Please design the backing for a hatch hinge on a survey boat. The hinge lies on a 3 mm ASA deck and is held by two stainless steel M4 screws, 14 mm apart along the boat. There is no reach to hold a nut underneath once the deck is on, so the screws must find their thread in this piece. It is glued to the deck beforehand.

Datum: the point midway between the screws, on the deck's underside. The screws reach 7 mm below it. A bulkhead stands 17 mm aft, and the deck begins to slope down 15 mm ahead. Sideways there is plenty of room. The hinge's pin, where the hatch pulls, lies 20 mm ahead of the datum, and the hinge's leaf ends 12.5 mm aft of it.

Hatch and gas spring together pull up to 120 N on one hinge, in any direction. The air inside is damp and salty. We need 200 a year.

ASA alone would creep round two screws, so the piece has to offer thread and spread the pull. Aluminium 5052 resists salt air and takes a thread. Stainless screws would corrode it in the damp, so they are set with thread lock, which fills the thread and keeps salt water out. Cut by laser and tapped, it needs no tooling.

The plate is 4.76 mm thick. That gives M4 nearly seven turns, and the screws still come right through, so every turn is used.

Between bulkhead and slope only 15 mm is free on the short side. A length of 24 mm along the boat, 12 each way, keeps 3 mm clear of the slope and 5 of the bulkhead. The free direction makes up the area: 40 mm across the boat gives 960 mm². The pull comes at the pin, so the leaf pries on its aft end. If the forward screw took it all, it would pull 120 × 32.5 / 19.5 = 200 N. That screw stands 5 mm from the pad's forward edge, so the pad would bear on 3 × 5 = 15 mm of its length, and press on the deck with at most 2 × 200 / (15 × 40) = 0.67 MPa. ASA yields at some 40 MPa, so it will hardly creep under that. The corners are rounded to 4 mm, and both holes lie on the middle line, so the pad fits either way round.

CAD program (CadQuery, mm):

```python
"""Hinge pad: x along the boat, z down from the deck's underside."""

import cadquery as cq

SIDES = (1, -1)
HINGE_PITCH = 14
HINGE_PAD = (24, 40, 4.76)

pad = (
    cq.Workplane("XY")
    .box(*HINGE_PAD, centered=(True, True, False))
    .edges("|Z")
    .fillet(4)
    .faces(">Z")
    .workplane(origin=(0, 0, HINGE_PAD[2]))
    .pushPoints([(s * HINGE_PITCH / 2, 0) for s in SIDES])
    .hole(4)
)

result = pad
```
